Between a vacuum robot's roller tray and its dust bin, suction air has to cross a gap that keeps changing; this part closes it. Take the centre of the tray's mouth as datum. The tray's face is 102 x 22 mm round an opening of 90 x 14; it ends 10.4 mm below the centre and 11.5 above. The bin's flat face lies parallel, 8.5 mm away, with a like opening; it extends 13.2 mm below the centre and 17.6 above. As the tray follows the floor, the gap varies from 5.1 to 10.1 mm, the faces tilt up to 7.5 degrees, and the tray's side slides up to 6.6 mm. Pressure is up to 4 kPa below the room's, with dust and hair passing. The need is 20,000 a year. The bin is pulled out often.

The seal must follow 5 mm of gap and 6.6 mm of sideways travel without holding the tray up. Soft open-cell foam does both, and a frame die-cut from sheet needs no mould. But its cells stay open at this squeeze: left bare, the hole's wall would be some 1740 mm² of open foam round a mouth of 1260, and leak air at 4 kPa. So that wall and the face toward the bin have a flexible airtight skin, a sprayed coat of latex 0.2 mm thick, which also keeps dust out of the cells. It turns 2 mm round the hole's edge onto the tray's side. The outer wall stays bare, so that the foam can breathe as it is squeezed. On the hole's long walls the skin is 12 mm deep when free and spans at most 10.7 as the tray moves, so it folds and doesn't pull on the tray. Only if the bin has dragged it 4.2 mm up on the way in can the lower wall span 12.4, which stretches the skin by 3 % and pulls slightly. The sizes below are the foam's; the skin adds at most 0.2 mm to a face.

It is 12 mm thick. In the normal position it is squeezed to 8.5 mm, or 29 %. At the widest gap, 10.1 mm, it is still pressed by 1.9 mm at its centre; at the narrowest it is down to 5.1 mm, and to about 3.8 at the lower edge of the tray's face, which this foam has to survive repeatedly.

The hole matches the 90 x 14 mm mouth. The frame is 6.1 mm wide all round, giving 102.2 x 26.2 mm outside. Half the height is 13.1 mm, just inside the 13.2 mm of flat bin face below the centre in the normal position. Corners are rounded so they don't tear. The tray's face backs only part of the frame's width, 3.4 mm below the hole and 3.8 above, where the tray's opening reaches 0.7 mm past the hole; the rest overhangs, and the skin's 2 mm turn covers that 0.7 mm strip. The sideways slide is a little more than the frame's width, and nearly twice what is backed below. Once the tray has slid some 3 mm up, the lower edge of its face stands over the bin's opening, and only the foam's own stiffness holds the foam to the bin below the mouth. If the foam slips on the bin instead of shearing, its lower edge passes into the bin's opening at the top of the travel and leaks; this has to be tested. The test needs full suction, which draws each long wall of the hole inward with 90 x 8.5 mm x 4 kPa, or 3 N. It must also show that the skin lasts: the bin slides in at 50 degrees to the seal's axis, and rubs or drags the skin some 4 mm upward each time. If the skin sticks and the foam doesn't spring back, only some 1.4 mm of the frame is left on the bin below its opening, and the foam covers about a third of that opening; so the test has to start with the bin slid in as in use.

CAD program (OpenSCAD, mm):

```openscad
// Mouth seal.

$fn = 96;

MOUTH_W = 90;
MOUTH_H = 14;
MOUTH_SEAL_T = 12;
eps = 0.01;

module pad(long, wide, r) {
    offset(r) square([long - 2 * r, wide - 2 * r], center = true);
}

// soft open-cell foam, which squeezes and shears as the tray floats
difference() {
    linear_extrude(MOUTH_SEAL_T)
        pad(MOUTH_W + 12.2, MOUTH_H + 12.2, 3);
    // this wall, the bin's side (top) and 2 mm round the hole on the tray's side get a 0.2 latex coat, not drawn
    translate([0, 0, -eps])
        linear_extrude(MOUTH_SEAL_T + 2 * eps)
            pad(MOUTH_W, MOUTH_H, 2);
}
```
